The foot of a robot arm is open below, so that its wiring can be reached. This part closes it against splashes from a wet counter.

- The foot has a round recess, 109 mm across and 4.5 mm deep, round an 82 mm opening. All sizes are from its centre.
- An O-ring of 1 mm cord lies in the recess floor on a 91 mm circle, in a groove 0.8 mm deep.
- Four M3 threads, 7 mm deep, stand at 45° to the foot's axes on a 100 mm circle.
- The foot sits flat on the counter, so nothing may stand out of the recess, screw heads of 1.65 mm included.
- It carries no load but its own clamping. It is opened only for service.
- 3,000 a year.

The job is a flat lid that squeezes an O-ring, so a plain disc will do. I laser cut it from 2 mm 5052-H32 sheet, which needs no tool and resists damp, and anodise it black.

Height decides the thickness. 2 mm of plate and a 1.65 mm button head make 3.65 mm, which leaves 0.85 mm to the counter.

The disc is 108 mm across and drops into the 109 mm recess with 0.5 mm all round. Four 3.4 mm holes on the 100 mm circle leave 2.3 mm of metal to the edge. On the inside they stay 2 mm clear of the O-ring's groove, so the ring has an unbroken face to seal on. It is squeezed by 0.2 mm when the plate meets the recess floor.

The part in build123d (millimetres):

```python
"""Base cover."""

from math import cos, radians, sin
from build123d import *

CLEAR = {2: 2.4, 2.5: 2.9, 3: 3.4, 4: 4.5, 5: 5.5, 6: 6.6, 8: 9}
COVER_R = 54
COVER_THICK = 2
COVER_SCREW_R = 50
CORNERS = (45, 135, 225, 315)
BELOW, ABOVE = (Align.CENTER, Align.CENTER, Align.MAX), (Align.CENTER, Align.CENTER, Align.MIN)


def polar(r, angle, z=0):
    return r * cos(radians(angle)), r * sin(radians(angle)), z


def ring_of(r, angles, z=0):
    return [polar(r, a, z) for a in angles]


def drill(d, depth):
    Cylinder(d / 2, depth, align=BELOW, mode=Mode.SUBTRACT)


with BuildPart() as part:
    Cylinder(COVER_R, COVER_THICK, align=ABOVE)
    with Locations(*ring_of(COVER_SCREW_R, CORNERS, COVER_THICK)):
        drill(CLEAR[3], COVER_THICK)

result = part.part
```
